Below each 10 kV fuse, one conductor has to join the fuse's lower clip, the cable to the transformer and the earthing switch, with 36.4 A in service. It is carried by an insulating post with M8 threads 12 mm above and below its axis; from that axis, the clip's M8 bolt is 60 mm up and the cable lug's M12 bolt 142 mm down, both on the front face, and the back can't be reached once the switch is in its cubicle. Two earthing blades, 30 mm wide and sprung to 5.6 mm apart, swing up from below and come to rest pointing forward, centred 100 mm below the axis and 32 mm to the left, with their tips 50 mm ahead of the post's face; poles are 210 mm apart with at least 125 mm of air, and 900 are needed a year.

Three connections meet here, so one folded piece saves two joints. I laser-cut it from 6 mm copper and silver it for the clip and the blades.

- **Bar:** 40 × 240 mm, long enough for clip, post and lug in a row. At the M12 hole the density is 36.4 / (28 × 6) = 0.2 A/mm², so the bolted joints set its size, not the current.
- **Threads:** M8 and M12 are tapped into the bar. The clip's bolt needs no nut behind. The lug's bolt is screwed in from the back beforehand and then serves as a stud, so the cable is changed from the front.
- **Tongue:** 6 mm thick, which spreads the blades by 0.4 mm. It stands 52 mm forward and reaches down to 115 mm below the axis, the blades' lower edge.
- **Fold:** it joins the bar only from 30 to 70 mm below the axis. The blades pass beside the bar with their upper edge at 85 mm, so they clear the fold by 15 mm.

The part in build123d (millimetres):

```python
"""Fuse terminal."""

from math import acos, sin, tan
from build123d import *

def span(size, middle=0):
    return middle - size / 2, middle + size / 2


def grid(us, vs):
    return [(u, v) for u in us for v in vs]


SIDES = (-1, 1)
CUT = Mode.SUBTRACT
THROUGH = (-4000, 4000)
CLEAR = {4: 4.5, 5: 5.5, 6: 6.6, 8: 9, 10: 11, 12: 13.5, 16: 17.5}
POST_ROWS = (280, 0, -460)
INSULATOR_BOLTS = span(24)
TERMINAL_W = 40
TERMINAL_T = 6
TERMINAL_R = 8
BLADE_X = -32
BLADE_W = 30
EARTH_SHAFT = (70, -560)
FUSE_BODY = 292
FUSE_CAP_L = 33
CLIP_H = (-75, -75 - FUSE_BODY - FUSE_CAP_L)
FUSE_LUG = -602


def outline(*corners):
    """A sketch through corners (u, v) or (u, v, radius)."""
    points, turns = [Vector(c[0], c[1]) for c in corners], []
    for k, (corner, p) in enumerate(zip(corners, points)):
        if len(corner) == 2:
            turns.append((p,))
            continue
        back, on = (points[k - 1] - p).normalized(), (points[(k + 1) % len(points)] - p).normalized()
        half, r = acos(back.dot(on)) / 2, corner[2]
        turns.append((p + back * (r / tan(half)), p + (back + on).normalized() * (r / sin(half) - r), p + on * (r / tan(half))))
    with BuildSketch(mode=Mode.PRIVATE) as shape:
        with BuildLine():
            for k, turn in enumerate(turns):
                if (turns[k - 1][-1] - turn[0]).length > 1e-6:
                    Line(turns[k - 1][-1], turn[0])
                if len(turn) == 3:
                    ThreePointArc(*turn)
        make_face()
    return shape.sketch


def folded(t, *corners, r=None):
    """The section of a strip, t thick, bent along its middle line; the inner radius is r, t, or a corner's third number."""
    points, sides = [Vector(c[0], c[1]) for c in corners], {-1: [], 1: []}
    ways = [(b - a).normalized() for a, b in zip(points, points[1:])]
    for k, (corner, p) in enumerate(zip(corners, points)):
        a, b = ways[max(k - 1, 0)], ways[min(k, len(ways) - 1)]
        mitre = Vector(-a.Y - b.Y, a.X + b.X) * (t / 2 / (1 + a.dot(b)))
        inner = corner[2] if len(corner) == 3 else r or t
        for side in SIDES:
            q = p + mitre * side
            sides[side].append((q.X, q.Y, inner + t * (a.cross(b).Z * side < 0)) if 0 < k < len(ways) else (q.X, q.Y))
    return outline(*sides[-1], *sides[1][::-1])


def prism(sketch, between, plane=Plane.XY, mode=Mode.ADD):
    """Extrudes a sketch between two heights over a plane."""
    extrude(plane.offset(min(between)) * sketch, amount=abs(between[1] - between[0]), dir=plane.z_dir, mode=mode)


def block(xs, ys, zs, mode=Mode.ADD):
    with Locations(tuple(sum(ends) / 2 for ends in (xs, ys, zs))):
        Box(*(abs(b - a) for a, b in (xs, ys, zs)), mode=mode)


def rounds(d, between, spots=((0, 0),), plane=Plane.XY, mode=Mode.ADD):
    with BuildSketch(mode=Mode.PRIVATE) as shape:
        with Locations(*spots):
            Circle(d / 2)
    prism(shape.sketch, between, plane, mode)


def holes(d, spots=((0, 0),), between=THROUGH, plane=Plane.XY):
    rounds(d, between, spots, plane, CUT)


def terminal(length, root, tongue, height):
    """A bar on a post, with a tongue bent up at its left edge for the twin blades to grip."""
    knee = TERMINAL_T + TERMINAL_R + 2
    block(span(TERMINAL_W), length, (0, TERMINAL_T))
    prism(folded(TERMINAL_T, (0, TERMINAL_T / 2), (BLADE_X, TERMINAL_T / 2), (BLADE_X, knee), r=TERMINAL_R), [-h for h in root], Plane.XZ)
    prism(outline((tongue[0], knee), (tongue[1], knee), (tongue[1], height, 8), (tongue[0], height, 8)), span(TERMINAL_T, BLADE_X), Plane.YZ)
    holes(CLEAR[8], grid([0], INSULATOR_BOLTS))


clip, lug = CLIP_H[1] - POST_ROWS[2], FUSE_LUG - POST_ROWS[2]
with BuildPart() as bar:
    terminal((lug - 18, clip + 20), (-70, -30), (EARTH_SHAFT[1] - POST_ROWS[2] - BLADE_W / 2, -30), 52)
    holes(8, [(0, clip)])
    holes(12, [(0, lug)])

result = bar.part
```
